The load lever of a fan trainer comes out at the bottom of the round cage, through an opening in the rim band. This part covers the opening, guides the lever and shows its setting. Radii are from the fan's axis; depths are from the plane of the fixing screws, with the user in front.

- Band: outside radius 246, open 18.5° either side of the bottom.
- Cage wires, 2.5 mm thick, cross the opening at radius 240, 12.8 mm in front, and at radius 241, 8 mm behind.
- Fixing: M4 threads in posts under the band, 23° either side of the bottom.
- Lever: a 6 mm rod, 2 mm behind the screw plane, pivoting 70 mm below the fan's axis. It has 14 settings 3.2° apart, 20.8° either side of vertical, and must stop 0.5° beyond the last ones.
- A shove of 100 N on the lever's knob puts about 115 N on a stop.
- The knob's inner face passes at radius 262. The knob is fitted after this part.
- No opening over 8 mm. The settings must be readable from the front.
- 1,000 a year; moulding tools no longer than 300 mm.

An arc with a closed slit, marks and feet is one moulding, about 230 mm long, in black ABS. The middle is raised to radius 252, 10 mm inside the knob's path. It slopes down to low feet that lie on the band and reach 27° either side, past the screws.

The slit is 7.5 mm wide: under the 8 mm limit, with 0.75 mm on each side of the rod. It is closed all round, so its ends, set at 21.3°, are the lever's stops, and the part goes on over the rod from below. A slide in the mould forms it.

The body is 21 mm deep, from 8 mm in front of the screws to 13 mm behind, which leaves gaps of under 7 mm to the cage wires. It has 3 mm walls and 2.5 mm feet, is hollow and open to the rear, and has 1° of draft that way. Fourteen ticks, 0.5 mm deep, are sunk in the front face, each in line with the rod at its setting. The 4.5 mm screw holes are drilled in a jig, which saves two more slides.

CAD program (CadQuery, mm):

```python
"""Scale. The origin is on the fan's axis, level with the scale's front face, 8 mm in front of the fixing screws.
z points to the user and y up. Sizes named _Y are depths from the cage's front."""

from math import cos, radians, sin, sqrt
import cadquery as cq

HOLE = {4: 4.5, 5: 5.5, 6: 6.6, 8: 9}  # clearance holes, ISO 273
DRAFT = 1
BAND_R = 246
SCALE_R, SCALE_Y, SCALE_W, SCALE_WALL, SCALE_STEP, SCALE_SCREW_Y = 252, 74, 21, 3, 3.2, 82
SLIT_W = 7.5  # for the load lever; ISO 13857 allows a slot of 8 at 20 or more from the blades, whose tips turn at radius 225
SCALE_SLOPE, SCALE_SCREW, SCALE_END = (18.5, 21), 23, 27  # degrees from the bottom
LEVER_Z = -70
LEVELS = 14
LEVEL_STEP = 3.2
LEVER_ROD_D = 6
LEVER_ROD_Y = 84
LEVER_SWING = (LEVELS - 1) * LEVEL_STEP / 2
LEVER_STOP = LEVER_SWING + 0.5


def polar(r, angle):
    return r * cos(radians(angle)), r * sin(radians(angle))


def scale_outline(z, outer, end):
    """The scale seen from the front: a low foot at each end, a raised middle."""
    spot = lambda r, a: polar(r, a - 90)
    foot, (top, toe) = outer - SCALE_STEP, SCALE_SLOPE
    return (
        cq.Workplane("XY", origin=(0, 0, z))
        .lineTo(*spot(foot, -end))
        .threePointArc(spot(foot, -SCALE_SCREW), spot(foot, -toe))
        .lineTo(*spot(outer, -top))
        .threePointArc(spot(outer, -top / 2), spot(outer, 0))
        .threePointArc(spot(outer, top / 2), spot(outer, top))
        .lineTo(*spot(foot, toe))
        .threePointArc(spot(foot, SCALE_SCREW), spot(foot, end))
        .close()
        .val()
    )


def scale_body(inset, end):
    """The scale's outside (inset 0) or its hollow, drafted toward the rear."""
    lean = (SCALE_W - inset) * sin(radians(DRAFT))
    outlines = [scale_outline(z, SCALE_R - inset + out, end + out / 4) for z, out in ((-inset, -lean), (-SCALE_W, 0))]
    return cq.Workplane(obj=cq.Solid.makeLoft(outlines, True))


def scale_seat():
    return cq.Workplane(obj=cq.Solid.makeCone(BAND_R + 0.25, BAND_R - 0.02, SCALE_W, cq.Vector(0, 0, -SCALE_W)))


def lever_reach(angle, r):
    """Where the lever's rod, set at this angle, crosses a circle about the fan's axis."""
    length = LEVER_Z * cos(radians(angle)) + sqrt(r * r - (LEVER_Z * sin(radians(angle))) ** 2)
    return length * sin(radians(angle)), LEVER_Z - length * cos(radians(angle))


def scale_hollow():
    return scale_body(SCALE_WALL, SCALE_END + 1)


def scale_slit():
    """The lever's slit is closed on all sides; its ends are the stops."""
    ends = []
    for s in (-1, 1):
        side_x, side_y = polar(s * LEVER_ROD_D / 2, s * LEVER_STOP)
        for r in (170, 300)[::-s]:
            x, y = polar(r, s * LEVER_STOP - 90)
            ends.append((x + side_x, LEVER_Z + y + side_y))
    return (
        cq.Workplane("XY", origin=(0, 0, SCALE_Y - LEVER_ROD_Y))
        .polyline(ends)
        .close()
        .extrude(SLIT_W / 2, both=True)
    )


def scale_ticks():
    spots = []
    for k in range(LEVELS):
        angle = k * LEVEL_STEP - LEVER_SWING
        x, y = lever_reach(angle, SCALE_R - 3.2)
        spots.append(cq.Location(cq.Vector(x, y, 0), cq.Vector(0, 0, 1), angle))
    return cq.Workplane("XY").pushPoints(spots).rect(1.6, 3.6).extrude(-0.5)


drilled = True

part = (
    scale_body(0, SCALE_END)
    .cut(scale_hollow())
    .cut(scale_seat())
    .cut(scale_slit())
    .cut(scale_ticks())  # one tick a level
)
for s in (-1, 1) if drilled else ():
    mouth = (*polar(SCALE_R, s * SCALE_SCREW - 90), SCALE_Y - SCALE_SCREW_Y)
    way = (*polar(-1, s * SCALE_SCREW - 90), 0)
    plane = cq.Plane(origin=mouth, xDir=(0, 0, 1), normal=way)
    part = part.cut(cq.Workplane(plane).circle(HOLE[4] / 2).extrude(10))

result = part
```
